This strip lies under the left side of an armchair's seat frame, between the legs. It braces them and helps to hold the front arm post. Datum: mid-length, on the legs' centre line, at the frame's underside.

- Legs: facing sides 332 mm apart; each 38 mm wide and 36 deep along the strip. They will be mortised to suit, but their top 16 mm must stay whole.
- Side rail: 32 mm thick, glued on top.
- Arm post: passes through the rail and ends in a tail 14 mm wide across the chair, 28 along it and 20 long, centred 126 mm forward and 3 mm outward.
- A 300 N sideways push on the arm, 215 mm above the rail's top, reaches this tail.
- Yearly need: 200, for heated homes.

The arm post's tail sets the thickness. Its mortise reaches about 10 mm outward of the centre line. In a strip 22 mm thick, less than 1 mm of wood would stand outside it, and an inward push on the arm swings the tail outward against that side. At 32 mm there are 5.9 mm outside and 11.9 inside.

With rail and strip together, the post is held over 52 mm, and the push presses on the wood with about 6 MPa. Walnut crushes across the grain at about 7, so I use the full length of the tail.

The mortise is 20.5 mm deep. The strip is only 19 mm deep in the middle, but its ends go down to 55 mm over 57 mm of length, and the tail lands in the front one. These ends also make room for tall tenons, 39 × 10 mm and 31 mm long, which start 16 mm down and so leave the leg's top whole. It is routed from board, with 7 mm radii in the inside corners.

The part in CadQuery (millimetres):

```python
"""Left side apron."""

import cadquery as cq

PLAY = 0.1  # glue line on each side of a tenon
SPARE = 0.5  # room for glue at the bottom of a mortise
LEAD = 1.5  # radius at a tenon's tip, which leads it in
TENON = 10  # thickness of the main tenons
LEG_D = 36
LEG_X = 220
LEG_Y = 184
LEG_IN_Y = LEG_Y - LEG_D / 2
SIDE_TENON_L = 31
APRON_R = 7
SEAT_APRON = 19, 55, 57
SIDE_APRON_T, HAUNCH = 32, 16  # thickness, and the wood that its tenon leaves whole at the top of the leg
GOOSE_W = 28
GOOSE_X = 230
GOOSE_Y = -126
GOOSE_TAIL, GOOSE_TAIL_L = 14, 20  # the whole section passes through the rail, and its inner half goes on into the apron


def tenon(thick, wide, long):
    """A tenon that points along x from the middle of its root; its thickness lies along y."""
    return (
        cq.Workplane("XY")
        .box(long, thick, wide, centered=(False, True, True))
        .edges("|Z and >X")
        .fillet(LEAD)
    )


def apron(half, thick, middle, deep, ends):
    """The right half of a strip with deeper ends, hanging below z = 0 up to a leg at x = half."""
    step = half - ends
    return (
        cq.Workplane("XZ")
        .polyline([(0, 0), (0, -middle), (step, -middle), (step, -deep), (half, -deep), (half, 0)])
        .close()
        .extrude(thick / 2, both=True)
        .edges("|Y")
        .edges(cq.selectors.BoxSelector((step - 1, -thick, -deep - 1), (step + 1, thick, 1)))
        .fillet(APRON_R)
    )


def tail_mortise():
    """For the gooseneck's tail, in the right side apron, which runs toward the back along x"""
    return (
        cq.Workplane("XY", origin=(GOOSE_Y, LEG_X - GOOSE_X + (GOOSE_W - GOOSE_TAIL) / 2, 0))
        .rect(GOOSE_W + 2 * PLAY, GOOSE_TAIL + 2 * PLAY)
        .extrude(-(GOOSE_TAIL_L + SPARE))
    )


def make_right_side_apron():
    deep = SEAT_APRON[1]
    end_tenon = tenon(TENON, deep - HAUNCH, SIDE_TENON_L).translate((LEG_IN_Y, 0, -(deep + HAUNCH) / 2))
    return (
        apron(LEG_IN_Y, SIDE_APRON_T, *SEAT_APRON)
        .union(end_tenon)
        .mirror("YZ", union=True)
        .cut(tail_mortise())
    )


result = make_right_side_apron().mirror("XZ")
```
